- One sheet of the stator core in a single-phase, four-pole fan motor. The core is 8.05 mm high.
- Centre: a 6.2 mm brass tube, glued.
- Outside: a ring magnet of 16.4 mm bore turns round the core. The motor has to start by itself, so the rotor must not rest at its dead point.
- Four coils of 30 turns, 0.33 mm over the enamel, are wound in place by a needle. Film 0.19 mm thick lines the slots.
- Each tooth carries about 30 µWb; keep the flux density near 1.6 T.
- End insulators have two opposite 0.8 mm pegs at radius 7, 0.35 mm off a tooth's middle. The core must accept them one way up only.
- Sheets must reach the winding line as one firm core.
- 22 in each core, 22,000,000 a year. A 23rd sheet, equally thick but pierced through in place of the pegs and sockets, tops each core and parts it from the next in the die.

At this quantity everything has to happen in the die. The sheet is 0.35 mm M270-35A electrical steel, stamped and stacked in one progressive tool. Four half-sheared pegs, 0.2 mm high and 0.02 mm larger than their 0.9 mm sockets, lock each sheet to the next.

Flux sets the widths. A 2.4 mm tooth gives 30 µWb / (2.4 × 8.05 mm²) = 1.55 T. The yoke carries half of that flux through 1.17 mm, at 1.6 T.

Concentric pole faces would let the rotor rest at its dead point. Here the radius grows from 7.6 to 7.95 mm across each pole, so the gap closes from 0.6 to 0.25 mm and draws the rotor to one side.

Slot openings of 1.4 mm admit the needle. The 6.26 mm bore leaves 0.03 mm a side for glue. Each tooth has a 0.9 mm hole for the pegs, off its middle, so a flipped core won't fit. The hole leaves only about 1.8 mm of tooth, which saturates locally.

The model, in OpenSCAD:

```openscad
// Lamination.

$fn = 96;

POLES = 4;
SHEET_T = 0.35;
STACK_BORE = 6.26;
YOKE_R = 4.3;
SHOE_R = 6.95;
TOOTH_W = 2.4;
SLOT_OPENING = 1.4;
SLOT_CORNER = 0.4;
POLE_R = [7.6, 7.85, 7.95];  // the air gap narrows across each pole, so the rotor parks 7 degrees past its dead point
// half-sheared pegs that lock each sheet into the next
DIMPLE_R = 5.2;
DIMPLE_D = 0.9;
DIMPLE_H = 0.2;
DIMPLE_TIGHT = 0.02;
INDEX_AT = [7, 0.35];
INDEX_D = 0.9;
SLOT_ANGLE = 180 / POLES;
EPS = 0.01;

function polar(r, angle) = [r * cos(angle), r * sin(angle)];

// Centre of the circle through three points.
function arc_centre(a, b, c) =
    let (
        u = b - a,
        v = c - a,
        d = 2 * (u.x * v.y - u.y * v.x)
    )
    a + [v.y * (u * u) - u.y * (v * v), u.x * (v * v) - v.x * (u * u)] / d;

// Points of the counterclockwise arc from a through b to c.
function arc_points(a, b, c, steps) =
    let (
        m = arc_centre(a, b, c),
        r = norm(a - m),
        start = atan2(a.y - m.y, a.x - m.x),
        end = atan2(c.y - m.y, c.x - m.x),
        sweep = (end - start + 360) % 360
    )
    [for (i = [0 : steps]) m + polar(r, start + sweep * i / steps)];

module polar_array(r, start = 0) {
    for (k = [0 : POLES - 1])
        rotate(start + k * 360 / POLES)
            translate([r, 0])
                children();
}

// The four winding slots, each with its opening.
module stator_slots() {
    offset(r = SLOT_CORNER)
        offset(delta = -SLOT_CORNER)
            difference() {
                circle(SHOE_R);
                circle(YOKE_R);
                for (a = [0, 90])
                    rotate(a)
                        square([3 * SHOE_R, TOOTH_W], center = true);
            }
    polar_array(POLE_R[1], SLOT_ANGLE)
        square([2.4, SLOT_OPENING], center = true);
}

module pole_faces() {
    polygon([
        for (k = [0 : POLES - 1])
            let (arc = [for (n = [0 : 2]) polar(POLE_R[n], (2 * k + n - 1) * SLOT_ANGLE)])
            each arc_points(arc[0], arc[1], arc[2], $fn / POLES)
    ]);
}

module index_holes() {
    for (a = [0 : 90 : 270])
        rotate(a)
            translate(INDEX_AT)
                circle(d = INDEX_D);
}

module dimples() {
    translate([0, 0, -EPS])
        polar_array(DIMPLE_R)
            cylinder(d = DIMPLE_D, h = DIMPLE_H + EPS);
}

module pegs() {
    translate([0, 0, SHEET_T - EPS])
        polar_array(DIMPLE_R)
            cylinder(d = DIMPLE_D + DIMPLE_TIGHT, h = DIMPLE_H + EPS);
}

module sheet() {
    difference() {
        linear_extrude(SHEET_T)
            difference() {
                pole_faces();
                circle(d = STACK_BORE);
                stator_slots();
                index_holes();
            }
        dimples();
    }
    pegs();
}

sheet();
```
